Two lower side members carry the frame of a small animatronic head. Design one that serves on both sides; 40 a year.

Measure from the member's centre line, y backward from the neck's axis. Two 4 x 4 mm posts stand on top at y = -13 and 24, their middles 0.5 mm outboard and their outer faces flush with the member's. Each has a spigot 2.5 mm in diameter and 1.5 mm long. Cross strips 5.5 mm wide butt against the inner face, 2.5 mm inboard, at y = -28.2 and 0.6. Round 2.4 mm legs are soldered to the outer face, 2.5 mm outboard, at y = -25 and 16.9. A circuit board hangs below on M1.6 screws that pass right through at y = -8 and 11.

A 2 mm shaft crosses in front, centred at y = -34.5. A knock can put 10 N up or down between the legs.

Faces 2.5 mm either side of the centre line call for a 5 mm square section. Steel tube with a 0.6 mm wall solders to posts, strips and legs, and needs only sawing and drilling.

Between the legs, 10 N over 42 mm gives 105 N mm. With its corners rounded and a 2.6 mm hole through top and bottom the section modulus is still about 7.1 mm³, so the stress is 15 MPa. A solid bar would only add weight.

The tube runs from y = -31.5 to 30. That covers the front strip, stops 2 mm short of the shaft and leaves 4 mm behind the rear post.

The posts' spigots stand in 2.6 mm holes, which place them for soldering; the board's screws pass 1.8 mm holes. All holes go through both walls, so the same piece turned over makes the other side, with its post holes again outboard.

The model, in build123d:

```python
"""Rail. The left one; turned over, it is the right one."""

from build123d import *

M16_FREE = 1.8
RAIL = 5
RAIL_WALL = 0.6
RAIL_X = 28
RAIL_Y0, RAIL_Y1 = -31.5, 30
RAIL_OUT = RAIL_X + RAIL / 2
POST, POST_YS = 4, (-13, 24)
POST_X = RAIL_OUT - POST / 2
POST_SEAT = 2.6
DRIVER_HOLE_Y = 9.5
DRIVER_Y = 1.5
SIDES = (1, -1)
DRIVER_HOLES = [(s * RAIL_X, DRIVER_Y + k * DRIVER_HOLE_Y) for s in SIDES for k in SIDES]

with BuildPart() as rail:
    with BuildSketch(Plane.XZ.offset(-RAIL_Y0)):
        RectangleRounded(RAIL, RAIL, RAIL_WALL)
        Rectangle(RAIL - 2 * RAIL_WALL, RAIL - 2 * RAIL_WALL, mode=Mode.SUBTRACT)
    extrude(amount=RAIL_Y0 - RAIL_Y1)
    with Locations(*[(0, y) for _, y in DRIVER_HOLES[:2]]):
        Hole(M16_FREE / 2)
    with Locations(*[(POST_X - RAIL_X, y) for y in POST_YS]):
        Hole(POST_SEAT / 2)

result = rail.part
```
